Wanted: a carrier for the filter in a robot vacuum's dust bin, which the owner lifts out for cleaning. The bin's opening is 66.4 mm front to back and 104 mm wide. Depths are from the underside of the closed lid. Dirty air comes from below; clean air must leave through the bin's front wall, in an opening 64 mm wide between depths 3.4 and 16.4. The pleated filter measures 97 x 52.5 x 9.5 mm. Four ribs in the bin offer a rest at depth 20.4. Foam rings, 2.4 mm wide and 3.6 mm high, seal against the bin's walls and under the lid and want about 30% squeeze. A clogged filter at 6.5 kPa lifts the carrier with about 41 N. 100,000 a year.

The outlet lies at the filter's own height, so the air must rise through the filter, cross over it and come down in front. I make the carrier a tray with that passage built in.

It is moulded in ABS with 1.5 mm walls. It stands 1.7 mm clear of the bin all round, which squeezes the lower ring from 2.4 mm by 30%. A ledge 2.5 mm under the lid does the same to the upper ring, from 3.6 mm. The tray's rim reaches the lid, which therefore takes the 41 N.

The filter lies against the rear, on a floor with three windows 28 mm wide. It is glued to that floor all round its edge: the glue keeps dirty air from slipping past, and holds the filter down against the 33 N that lift it when it is clogged. A kerb 2 mm high stops it in front and leaves a channel of nearly 6 mm. From there two openings, each 31 x 10.7 mm, lead out: 660 mm² together. A tab 24 mm wide rises from the kerb as a grip. One mould slide forms the front openings.

The part in FreeCAD (millimetres):

```python
"""Filter frame. Carries the filter, and leads the clean air from over it down to the outlet.

The origin is on the floor under the robot's centre: x points to the rear, z up. The closed lid's underside is at z = 70.4.
"""

import math
import FreeCAD as App
import Part
from FreeCAD import Vector

DEEP_DRAFT = 0.6  # degrees, on tall walls
THIN_CORNER = 0.8
SIDES = (-1, 1)  # left, right
MOUTH_W = 70
CHAMBER_X = (90.6, 157)
CHAMBER_Y = 52
BIN_LID_Z = 70.4


def rect(x0, x1, y0, y1, z, r=0):
    """A closed rectangular wire at height z, with its corners rounded by r."""
    if not r:
        return Part.makePolygon([Vector(x0, y0, z), Vector(x1, y0, z), Vector(x1, y1, z), Vector(x0, y1, z), Vector(x0, y0, z)])
    up = Vector(0, 0, 1)
    return Part.Wire([
        Part.makeLine(Vector(x0 + r, y0, z), Vector(x1 - r, y0, z)),
        Part.makeCircle(r, Vector(x1 - r, y0 + r, z), up, 270, 360),
        Part.makeLine(Vector(x1, y0 + r, z), Vector(x1, y1 - r, z)),
        Part.makeCircle(r, Vector(x1 - r, y1 - r, z), up, 0, 90),
        Part.makeLine(Vector(x1 - r, y1, z), Vector(x0 + r, y1, z)),
        Part.makeCircle(r, Vector(x0 + r, y1 - r, z), up, 90, 180),
        Part.makeLine(Vector(x0, y1 - r, z), Vector(x0, y0 + r, z)),
        Part.makeCircle(r, Vector(x0 + r, y0 + r, z), up, 180, 270),
    ])


def grown(outline, by):
    """An outline (x0, x1, y0, y1, corner radius) offset outward."""
    x0, x1, y0, y1, r = outline
    return (x0 - by, x1 + by, y0 - by, y1 + by, r + by if r else 0)


def prism(outline, a, b, draft=0):
    """An outline extruded from z = a to b, narrowing toward b by the draft."""
    x0, x1, y0, y1, r = outline
    if not draft:
        return Part.Face(rect(x0, x1, y0, y1, a, r)).extrude(Vector(0, 0, b - a))
    u0, u1, v0, v1, end_r = grown(outline, -abs(b - a) * math.tan(math.radians(draft)))
    return Part.makeLoft([rect(x0, x1, y0, y1, a, r), rect(u0, u1, v0, v1, b, end_r)], True, True)


def lies_at(edge, *heights):
    return any(all(abs(v.Z - z) < 1e-3 for v in edge.Vertexes) for z in heights)


def chamber_outline(by=0, least=0.5):
    return (CHAMBER_X[0] - by, CHAMBER_X[1] + by, -CHAMBER_Y - by, CHAMBER_Y + by, max(2 + by, least))


FRAME_Z = 50
FILTER_Z = 55.5
FILTER_X = 101
FRAME_GAP = 1.7
FRAME_WALL = 1.5
LEDGE_Z = 67.9

front, top, room = CHAMBER_X[0] + FRAME_GAP, BIN_LID_Z - 0.02, chamber_outline(-FRAME_GAP - FRAME_WALL, 1.5)

frame = prism(chamber_outline(-FRAME_GAP), LEDGE_Z, FRAME_Z, DEEP_DRAFT)
frame = frame.fuse(prism(chamber_outline(-FRAME_GAP), LEDGE_Z, top))
frame = frame.fuse(prism(chamber_outline(-0.4), LEDGE_Z - 1.1, LEDGE_Z)).removeSplitter()  # seat of the lid's ring
frame = frame.cut(prism(room, top, FILTER_Z, DEEP_DRAFT))
frame = frame.cut(prism(grown(room, -0.2), FRAME_Z, FILTER_Z - FRAME_WALL, DEEP_DRAFT))
rib = Part.makeBox(1.4, 2 * (CHAMBER_Y - 2.5), 2, Vector(FILTER_X - 1.4, 2.5 - CHAMBER_Y, FILTER_Z))
frame = frame.fuse(rib).removeSplitter()
frame = frame.makeFillet(THIN_CORNER, [e for e in frame.Edges if lies_at(e, FILTER_Z, FILTER_Z - FRAME_WALL)])

for y in (-31, 0, 31):
    frame = frame.cut(prism((FILTER_X + 3, CHAMBER_X[1] - 6.5, y - 14, y + 14, 2), FILTER_Z - FRAME_WALL, FILTER_Z))
for s in SIDES:
    y0, y1 = sorted((s * 1, s * (MOUTH_W / 2 - 3)))
    window = Part.makeBox(4, y1 - y0, LEDGE_Z - 1.3 - (FILTER_Z + 0.4), Vector(front - 1, y0, FILTER_Z + 0.4))
    frame = frame.cut(window)

tab = prism((FILTER_X - 1.4, FILTER_X, -12, 12, 0), FILTER_Z + 2, top - 0.4, DEEP_DRAFT)  # tab to lift it out by
frame = frame.fuse(tab).removeSplitter()

result = frame
Part.show(result)
```
